Design the floor of a drone's fuselage, which closes the hull at z 27.5 (z from the ground, y aft, x from the centre plane) from y -29 to 98, where the hull's half width falls from 25 to about 20 mm. Eight 1.7 mm screws enter hull posts at x ±21.7, ±21.1, ±20.5 and ±19.8, y -21, 30.5, 56.5 and 72; a 210 g battery, 34.6 mm wide, slides in from the tail with its underside at z 27.5 and a keel 1 mm wide and 1.8 mm deep at x 15.2, and presses with 10 N in a hard landing. A heat plate outside, screwed at (±12.25, -2.5 and 76.5), reaches in with 3.8 mm posts at (±12.5, 6 and 54) and a 12.8 mm square at (0, 30); a sensor board at z 24.4, screwed at (±12.5, -15), looks down through eyes of 10 mm at x -4.5 and 6 mm at x 5.5, a memory card enters from starboard at y 17, just above z 24.4, leads cross in from both flanks at y -2 and 0.8, about z 25, and air must pass from front to tail; 30,000 a year.

This piece is a lid, a battery track and a mounting plate at once, so I mould it in ABS as a pan with a 1.3 mm wall and its underside at z 19.2. The lower edges are bevelled.

Two 1.1 mm ribs at x ±16.6 rise to z 27.5 and carry the battery near its edges. They run out level to the tail, so the pack meets no step. Both have a gap from y -5 to 4 for the leads, and the starboard gap runs on to y 26, because the card goes in there. A notch in the tail wall lets the keel through on the port side only.

The screw heads sink into eight hollow posts and seat at z 26, under 1.5 mm of plastic. The heat plate's posts and its square pass through holes with 0.3 to 0.4 mm of room all round, so the plate is placed by its own screws. Six slots in front let air in, and seven at y 87 let it out.

The part in FreeCAD (millimetres):

```python
"""Belly."""

import FreeCAD as App
import Part
from FreeCAD import Vector
from math import hypot, radians, tan

DRAFT = 1.0
DEEP_DRAFT = 0.7
SIDES = (1, -1)  # port, starboard
PILOT, CLEAR, HEAD_ROOM, BOSS = 1.35, 2.0, 3.7, 3.8
NOSE_KEEL = [(0, -76.4), (8, -75.7), (16.6, -73.8), (20.4, -71.2), (22.6, -67.2), (23.7, -62.6), (24.6, -55.4), (25.3, -45.7), (25.7, -34), (25.8, -22.8), (25.8, -11), (25.8, -3.2), (25.8, 3)]
FLANK = [(25.8, 3), (25.2, 30), (24.6, 50), (23.6, 71), (22, 87), (19.8, 99)]
TAIL_Y = 101
RIM_Z = 72.3
BELLY_WALL = 1.3
SEAM_Z, BELLY_Z = 27.5, 19.2  # belly
BAY_Y = -29.5
BELLY_SCREWS = [(s * x, y) for x, y in ((21.7, -21), (21.1, 30.5), (20.5, 56.5), (19.8, 72)) for s in SIDES]
BELLY_SEAT_Z = SEAM_Z - 1.5
BELLY_CHAMFER = 4
BELLY_END_Y = 98
RAIL_X, RAIL_TOP = 16.6, SEAM_Z
RAILS = [(1, -18, -5), (-1, -18, -5), (1, 4, BELLY_END_Y), (-1, 26, BELLY_END_Y)]  # side, from and to
INLET_PITCH, INLETS, OUTLET_PITCH, OUTLETS, OUTLET_Y = 5.2, 6, 3.4, 7, 87
VIDEO_BOARD_Y, VIDEO_BOARD_Z = 30, 23.4
VIDEO_BOARD_HOLES = [(s * 12.5, VIDEO_BOARD_Y + t * 24) for s in SIDES for t in SIDES]
SENSOR_BOARD_Y, SENSOR_BOARD_Z = -15, 24.4
SENSOR_BOARD_HOLES = [(s * 12.5, SENSOR_BOARD_Y) for s in SIDES]
SONAR_X, SONAR_D, FLOW_X, FLOW_D = -4.5, 10, 5.5, 6
CARD_Y = 13
CARD_WIDE = 16
CARD_SLOT, CARD_SILL = (-24, VIDEO_BOARD_Y - CARD_Y), VIDEO_BOARD_Z + 0.5
SOC_Y = 0
SOC_SIZE = 12
SINK_LONG = 86
SINK_Y = 37
SINK_PITCH = 3.5
SINK_SCREWS = [(s * 3.5 * SINK_PITCH, SINK_Y + t * (SINK_LONG / 2 - 3.5)) for s in SIDES for t in SIDES]
KEEL_X = 15.2
KEEL_HIGH = 1.8
PACK_FLOOR = RAIL_TOP


def slope(angle):
    return tan(radians(angle))


def oblong(wide, long, z, x, y):
    """A rectangle lying at height z."""
    corners = [(-1, -1), (1, -1), (1, 1), (-1, 1), (-1, -1)]
    return Part.makePolygon([Vector(x + i * wide / 2, y + j * long / 2, z) for i, j in corners])


def row(pitch, count, y):
    """Places in a row across X, centred on x = 0."""
    return [((k - (count - 1) / 2) * pitch, y) for k in range(count)]


def posts(places, d, z0, z1, draft=DRAFT):
    """A round boss or cored hole at each place: d across at z0, narrowing toward z1."""
    high, way = abs(z1 - z0), Vector(0, 0, 1 if z1 > z0 else -1)
    if draft:
        return [Part.makeCone(d / 2, d / 2 - high * slope(draft), high, Vector(x, y, z0), way) for x, y in places]
    return [Part.makeCylinder(d / 2, high, Vector(x, y, z0), way) for x, y in places]


def pads(places, wide, long, z0, z1, draft=DRAFT):
    """A rib, pad or pocket at each place: wide by long at z0, narrowing toward z1."""
    less = abs(z1 - z0) * slope(draft)
    return [Part.makeLoft([oblong(wide, long, z0, x, y), oblong(wide - 2 * less, long - 2 * less, z1, x, y)], True, True)
            for x, y in places]


def windows(places, wide, long, z0, z1, r):
    """A straight opening with round corners at each place."""
    shapes = []
    for x, y in places:
        box = Part.makeBox(wide, long, z1 - z0, Vector(x - wide / 2, y - long / 2, z0))
        shapes.append(box.makeFillet(r, [e for e in box.Edges if e.BoundBox.ZLength > (z1 - z0) / 2]))
    return shapes


def side_view(points, half=60):
    """The prism across X of a list of (y, z)."""
    outline = Part.makePolygon([Vector(-half, y, z) for y, z in points + points[:1]])
    return Part.Face(outline).extrude(Vector(2 * half, 0, 0))


def moved_in(points, inset):
    """The points of a port outline, each moved inward by the inset."""
    moved = []
    for k, (x, y) in enumerate(points):
        (x0, y0), (x1, y1) = points[max(k - 1, 0)], points[min(k + 1, len(points) - 1)]
        run = hypot(x1 - x0, y1 - y0)
        moved.append((x - inset * (y1 - y0) / run if x else 0, y + inset * (x1 - x0) / run))
    return moved


def plan(z, inset, tail=8):
    """The fuselage's keel outline, laid at z. tail draws the end out."""
    nose = moved_in(NOSE_KEEL, inset)
    flank = [(x - inset, y) for x, y in FLANK]
    flank[-1] = (flank[-1][0], flank[-1][1] + tail - inset)
    nose[-1] = flank[0]

    def curve(points, side):
        spline = Part.BSplineCurve()
        spline.interpolate([Vector(side * x, y, z) for x, y in points])
        return spline.toShape()

    x, y = flank[-1]
    end = Part.Arc(Vector(x, y, z), Vector(0, y + TAIL_Y - FLANK[-1][1], z), Vector(-x, y, z)).toShape()
    return Part.Wire([curve(nose, 1), curve(flank, 1), end, curve(flank[::-1], -1), curve(nose[::-1], -1)])


def belly_body(wall=0.0):
    """The belly pan, or the room inside a wall: it tucks in toward its floor."""
    inset = 0.1 + (RIM_Z - SEAM_Z) * slope(DEEP_DRAFT) + 1.1 * wall
    pan = Part.makeLoft([plan(BELLY_Z + wall, inset + BELLY_CHAMFER - 0.7 * wall),
                         plan(BELLY_Z + 4 + 0.3 * wall, inset + 0.2),
                         plan(SEAM_Z + wall, inset)], True, True)
    return pan.common(side_view([(BAY_Y + 4.5 + 1.2 * wall, BELLY_Z - 1), (BELLY_END_Y - 4 - wall, BELLY_Z - 1), (BELLY_END_Y - wall, SEAM_Z + 2),
                                 (BAY_Y + wall, SEAM_Z + 2), (BAY_Y + 0.1 + wall, SEAM_Z - 1.5)]))


def make_belly():
    """Closes the hull, carries the battery on two rails that run out level with its sill, and holds the heat sink and the downward sensors.."""
    floor = BELLY_Z + BELLY_WALL
    belly = belly_body().cut(belly_body(BELLY_WALL))

    ribs = []
    for side, y0, y1 in RAILS:
        ribs += pads([(side * RAIL_X, (y0 + y1) / 2)], 1.1, y1 - y0, floor - 0.1, RAIL_TOP, draft=0.5)
    ribs += posts(BELLY_SCREWS, HEAD_ROOM + 2, BELLY_Z, SEAM_Z)
    ribs = ribs[0].multiFuse(ribs[1:]).common(belly_body(BELLY_WALL / 2))
    belly = belly.fuse(ribs).removeSplitter()

    belly = belly.cut(posts(BELLY_SCREWS, HEAD_ROOM + 0.1, BELLY_Z - 1, BELLY_SEAT_Z))
    belly = belly.cut(posts(BELLY_SCREWS, CLEAR, BELLY_Z, SEAM_Z + 1, 0))
    for places, top in ((SENSOR_BOARD_HOLES, SENSOR_BOARD_Z), (SINK_SCREWS, BELLY_Z + 3.6)):
        belly = belly.multiFuse(posts(places, BOSS, floor - 0.1, top)).removeSplitter()
        belly = belly.cut(posts(places, PILOT, top, top - 4, 0.5))
    belly = belly.cut(posts(VIDEO_BOARD_HOLES, BOSS + 0.6, BELLY_Z - 1, floor + 1, 0))
    belly = belly.cut(windows([(0, VIDEO_BOARD_Y + SOC_Y)], SOC_SIZE + 1.6, SOC_SIZE + 1.6, BELLY_Z - 1, floor + 1, 1))
    belly = belly.cut(pads([(KEEL_X - 0.5, BELLY_END_Y - 2)], 2.6, 8, SEAM_Z + 1, PACK_FLOOR - KEEL_HIGH - 1.2))  # the gate for the battery's keel
    for x, d in ((SONAR_X, SONAR_D), (FLOW_X, FLOW_D)):
        belly = belly.cut(posts([(x, SENSOR_BOARD_Y)], d + 0.4, BELLY_Z - 1, floor + 1, 0))
    belly = belly.cut(windows(row(OUTLET_PITCH, OUTLETS, OUTLET_Y), 1.5, 11, BELLY_Z - 1, floor + 1, 0.6))  # air outlets
    belly = belly.cut(pads(row(INLET_PITCH, INLETS, BAY_Y + 0.6), 3, 5, SEAM_Z + 1, floor + 2))  # air inlets in the front wall
    return belly.cut(pads([CARD_SLOT], 5, CARD_WIDE - 3, SEAM_Z + 1, CARD_SILL))


result = make_belly()
Part.show(result)
```
